- Last stage and far jaw of a pull-out phone holder. Millimetres: x = 0 middle, +y the way out, z = 0 the transmitter's seam; shown home.
- Rail it slides in: 22 wide inside, floor z = −2.8, lips from z = 1.8 to 3 with 19.2 between them, y = −31.6 to 28.8. A floor slot, ±6.7 wide, ends at y = 23.1 and must stop the arm after 43, by a 1.7 screw with a 3.2 head.
- Phone: up to 9.5 thick and 250 g, lying at z = 3. It must not lift out.
- Spring: 4 thick, axis z = −0.6, hook of 0.4 wire at y = 20.4, pulling up to 5.8 N toward −y. Its other end is on a fixed peg at (0, −29.4).
- Folding flap: 1.5 pin at y = 26.5, z = 15.2, with a gap of 7.8 between its knuckles for this part and two O-rings, each squeezed to 0.8.
- Case opening: 28.4 wide.
- 30,000 a year.

The arm must slide, grip and hold the phone down, so it is a sled with an upright head, moulded in ABS.

- Two legs run under the rail's lips, 21.6 mm wide overall, which leaves 0.2 mm a side. A bed between them carries the phone at z = 3.
- The head is 28 mm wide, with its jaw face at y = 28.8. A tongue 6.2 mm wide reaches 4.4 mm over the phone, 9.9 mm above the bed. It also carries the flap's pin in a 1.6 mm eye.
- The spring hooks round a bar, 1.6 × 2.2 mm, that is free of the bed over only 2 mm. There 5.8 N × 2 / 4 bends it with about 3 MPa.
- A boss at (4.6, −21.5) takes the stop screw, whose head meets the slot's end after 43 mm.

The mould parts at the shoulders. An opening in the bed lets the core reach the tongue's underside, and the head is hollowed the same way. Only the pin's eye needs a side core.

The model, in build123d:

```python
"""Clip arm. The last stage of the phone holder. Its head is the far jaw, and the tongue on it carries the flap and reaches over the phone."""

from build123d import *

DRAFT = 1  # on the room under the tongue
CORE_DRAFT = 0.5  # on the legs, the tongue, and the head and its hollow
STANDING = (Align.CENTER, Align.CENTER, Align.MIN)
SMALL_PILOT = 1.35
POST_D = 3.7
CLIP_W = 28
CLIP_FAR = 32.4
CLIP_TOP = 17.5
CLIP_PIN_Y = 26.5
CLIP_PIN_Z = 15.2
CLIP_EYE_D = 1.6
CLIP_BAR_Y = CLIP_PIN_Y + CLIP_TOP - CLIP_PIN_Z
CLIP_TONGUE_W = 6.2
CLIP_TONGUE_Y = 24.4
CLIP_WALL = 1.4
CLIP_PLAY = 0.2
CLIP_TAIL = -31.6
BED_Z, ARM_SHOULDER, ARM_LOW = 3, 1.6, -2.6  # the phone lies on the bed
RAIL_W = CLIP_W - 2 * (CLIP_WALL + CLIP_PLAY)
SLIDE_W = RAIL_W - 2 * (CLIP_WALL + CLIP_PLAY)
STOP_SCREW = (4.6, -21.5)
ANCHOR_Y, ANCHOR_D, HOOK_Y, HOOK_BAR = -29.4, 2.2, 20.4, (1.6, 2.2)  # the spring's peg on the base and its bar in the arm
SPRING_Z = -0.6


def facing_down(z):
    """A sketch plane that looks down."""
    return Plane((0, 0, z), x_dir=(-1, 0, 0), z_dir=(0, 0, -1))


def facing_up(z):
    return Plane.XY.offset(z)


def jaw_rooms():
    """The hollow of the arm's head, and the room under its tongue."""
    with BuildPart() as rooms:
        with BuildSketch(facing_down(CLIP_TOP - CLIP_WALL)):
            with Locations((0, CLIP_BAR_Y + CLIP_WALL + 0.6)):
                Rectangle(CLIP_W - 2 * CLIP_WALL - 0.8, 4, align=(Align.CENTER, Align.MIN))
        extrude(amount=CLIP_TOP - CLIP_WALL - ARM_LOW, taper=-CORE_DRAFT)
        with BuildSketch(facing_down(2 * CLIP_PIN_Z - CLIP_TOP)):
            with Locations((0, CLIP_TONGUE_Y - 0.3)):
                Rectangle(CLIP_TONGUE_W + 0.6, CLIP_BAR_Y - CLIP_TONGUE_Y + 0.45, align=(Align.CENTER, Align.MIN))
        extrude(amount=2 * CLIP_PIN_Z - CLIP_TOP - ARM_LOW, taper=-DRAFT)
    return rooms.part


def hook_slot():
    """Lets the spring's hook pass over its bar."""
    with BuildPart() as slot:
        with Locations((0, HOOK_Y + HOOK_BAR[0] / 2, SPRING_Z + HOOK_BAR[1] / 2)):
            Box(2, HOOK_BAR[0] + 2.4, BED_Z - SPRING_Z, align=STANDING)
    return slot.part


bed_w, tongue_low = SLIDE_W - 2 * CLIP_WALL, 2 * CLIP_PIN_Z - CLIP_TOP
with BuildPart() as arm:
    with BuildSketch(facing_down(ARM_SHOULDER)):  # legs
        with Locations(*[(s * (SLIDE_W / 2 - CLIP_WALL), CLIP_TAIL) for s in (-1, 1)]):
            Rectangle(2 * CLIP_WALL, CLIP_BAR_Y + 1 - CLIP_TAIL, align=(Align.CENTER, Align.MIN))
    extrude(amount=ARM_SHOULDER - ARM_LOW, taper=CORE_DRAFT)
    with Locations((0, CLIP_BAR_Y + 1, ARM_SHOULDER)):  # bed
        Box(bed_w, CLIP_BAR_Y + 1 - ANCHOR_Y - ANCHOR_D, BED_Z - ARM_SHOULDER, align=(Align.CENTER, Align.MAX, Align.MIN))
    with Locations((0, HOOK_Y, ARM_SHOULDER)):  # the spring's bar
        Box(bed_w, HOOK_BAR[0], ARM_SHOULDER - SPRING_Z + HOOK_BAR[1] / 2, align=(Align.CENTER, Align.MIN, Align.MAX))
    with BuildSketch(facing_up(ARM_LOW)):  # boss of the stop screw
        with Locations(STOP_SCREW):
            Circle(POST_D / 2)
            Rectangle(bed_w / 2 - STOP_SCREW[0], 2, align=(Align.MIN, Align.CENTER))
    extrude(amount=ARM_SHOULDER - ARM_LOW)
    with Locations((*STOP_SCREW, ARM_LOW)):
        Cylinder(SMALL_PILOT / 2, BED_Z - ARM_LOW, align=STANDING, mode=Mode.SUBTRACT)
    for plane, height in ((facing_up(ARM_SHOULDER), CLIP_TOP - ARM_SHOULDER), (facing_down(ARM_SHOULDER), ARM_SHOULDER - ARM_LOW)):
        with BuildSketch(plane):  # head
            with Locations((0, CLIP_BAR_Y)):
                Rectangle(CLIP_W, CLIP_FAR - CLIP_BAR_Y + 0.2, align=(Align.CENTER, Align.MIN))
        extrude(amount=height, taper=CORE_DRAFT)
    with BuildSketch(facing_up(tongue_low)):
        with Locations((0, CLIP_TONGUE_Y)):
            Rectangle(CLIP_TONGUE_W, CLIP_BAR_Y + 1 - CLIP_TONGUE_Y, align=(Align.CENTER, Align.MIN))
    extrude(amount=CLIP_TOP - tongue_low, taper=CORE_DRAFT)
    fillet(arm.edges().filter_by(lambda e: e.center().Z > CLIP_TOP - 0.1).sort_by(Axis.Y)[0], CLIP_PIN_Y - CLIP_TONGUE_Y - 0.1)
    add([jaw_rooms(), hook_slot()], mode=Mode.SUBTRACT)
    with Locations((0, CLIP_PIN_Y, CLIP_PIN_Z)):
        Cylinder(CLIP_EYE_D / 2, CLIP_TONGUE_W + 1, rotation=(0, 90, 0), mode=Mode.SUBTRACT)

result = arm.part
```
